The top module of an oil mist collector is a welded steel box under suction, and its rear is still open. Please design the wall that closes it.

Heights are from the module's foot, distances from its centre.
- The side walls are channels. Their outer faces stand 700 to the left and right, and their 40 mm returns point toward each other with rear faces 697 behind the centre.
- A flange strip meets the wall from 0 to 6, a deck from 154 to 158 and the roof from 642 to 647. All three end 697 behind the centre.

With the inlet shut the fan draws 4.7 kPa, and the room's air presses on the whole wall. All joints must be airtight. Nothing passes through this side. The air outside is oily. We build 60 a year.

This wall has to seal the box and carry 4.7 kPa.

I use a flat sheet of S235, 1,400 x 647 x 3 mm, laser cut, welded in and powder coated with the module. At 1,400 it covers both returns and ends flush with the outer faces of the side walls, so it needs no folds of its own. Its height runs from the module's foot to the top of the roof.

Deck and roof divide the wall. The largest free panel is the 484 mm between them. Even with edges that are free to turn, it sees 0.75 x 0.0047 x 484² / 3² = 92 N/mm², against a yield of 235. That leaves enough in hand to do without ribs or beads. As no pipe or cable comes through here, the blank has no holes.

The part in FreeCAD (millimetres):

```python
"""Top rear wall, drawn flat: y points up and z outward. The origin is the middle of its inner face, 323.5 above the module's foot and 697 behind its centre."""

import FreeCAD as App
import Part
from FreeCAD import Vector

WIDTH = 1400
WALL = 3
TOP_H = 647

result = Part.makeBox(WIDTH, TOP_H, WALL, Vector(-WIDTH / 2, -TOP_H / 2, 0))
Part.show(result)
```
